- Yearly need: 12. It reads forearm twist by turning a ten-turn potentiometer from a toothed ring.
- Ring: internal teeth spaced 114 to the full circle, cut as 55 gaps only where the pinion runs, module 1, 20° pressure angle, 51 mm between its axis and the sensor's. It turns 160°.
- Datum: the sensor's mounting face; distances run along its shaft.
- Bushing: 6.35 mm across, to 7.9 mm. Its nut ends at 4.1 mm.
- Shaft: 3.175 mm across, to 14 mm.
- The ring's teeth lie from 5.0 to 9.75 mm.
- The pinion runs in a pocket 15.2 mm across. A key reaches in from the side 11.85 mm from the datum.
- The load is only the sensor's drag.

The centre distance fixes 12 teeth: 1 x (114 - 12) / 2 = 51. The ratio of 9.5 makes 160° into 1520°, or 4.2 of the sensor's ten turns. The tips measure 14 mm and clear the pocket by 0.6 mm all round.

The trouble is that the bushing ends at 7.9 mm, most of the way through the ring's teeth. A plain pinion behind it would have under 2 mm of mesh. So the toothed end has a counterbore, 6.8 mm across and 3 mm deep, and stands round the bushing. All 4 mm of its teeth, from 5.5 to 9.5 mm, then engage. The wall left under the tooth roots is 1.35 mm, enough for a sensor's drag.

The hub is 9.4 mm across, just under the roots, so the hob passes over it. Its M3 set screw sits in line with the key's opening. 6061 bar, turned, hobbed and black anodised.

The part in CadQuery (millimetres):

```python
"""Twist pinion. Z = 0 is the toothed end, 5.5 mm from the sensor's mounting face; Z runs along the shaft, away from the sensor."""

import math
import cadquery as cq

EDGE = 0.3  # lead-in chamfers
BACKLASH, PRESSURE_ANGLE = 0.06, 20
PINION_FACE = 4
PINION_HUB = 4.7
TWIST_PINION_HUB_D = 9.4
TWIST_MODULE = 1
TWIST_PINION_TEETH = 12


def polar(r, angle, about=(0, 0)):
    return (about[0] + r * math.cos(math.radians(angle)), about[1] + r * math.sin(math.radians(angle)))


SMALL_BORE = 3.2
TWIST_COUNTERBORE = (6.8, 3)


def gear_outline(teeth, module):
    """Involute teeth; the first points along +X."""
    pitch_r, angle = module * teeth / 2, math.radians(PRESSURE_ANGLE)
    base_r, root_r, tip_r = pitch_r * math.cos(angle), pitch_r - 1.25 * module, pitch_r + module

    def half(r):
        roll = math.acos(min(1, base_r / r))
        return math.degrees((math.pi * module / 2 - BACKLASH) / (2 * pitch_r) + math.tan(angle) - angle - math.tan(roll) + roll)

    radii, step = (base_r, pitch_r + 0.1 * module, tip_r), 360 / teeth
    outline = cq.Workplane("XY")
    for k in range(teeth):
        up = [polar(r, k * step - half(r)) for r in radii]
        down = [polar(r, k * step + half(r)) for r in radii[::-1]]
        feet = [polar(root_r, k * step + a) for a in (-half(root_r), half(root_r))]
        outline = outline.lineTo(*feet[0]) if k else outline.moveTo(*feet[0])
        outline = (
            outline.lineTo(*up[0])
            .threePointArc(up[1], up[2])
            .lineTo(*down[0])
            .threePointArc(down[1], down[2])
            .lineTo(*feet[1])
        )
    return outline.close()


teeth = TWIST_PINION_TEETH
module = TWIST_MODULE
hub_d = TWIST_PINION_HUB_D
bore = SMALL_BORE
face = PINION_FACE
hub = PINION_HUB
counterbore = TWIST_COUNTERBORE

body = (
    gear_outline(teeth, module)
    .extrude(face)
    .faces(">Z")
    .workplane(origin=(0, 0, face))
    .circle(hub_d / 2)
    .extrude(hub)
    .faces("<Z")
    .workplane(origin=(0, 0, 0))
    .cboreHole(bore, *counterbore)
)

# Lead-in chamfers at both ends of the bore
body = body.edges(cq.selectors.RadiusNthSelector(0)).chamfer(EDGE)

# Radial hole in the hub
body = body.cut(
    cq.Workplane("YZ", origin=(0, 0, face + hub / 2)).circle(3 / 2).extrude(hub_d / 2)
)

result = body
```
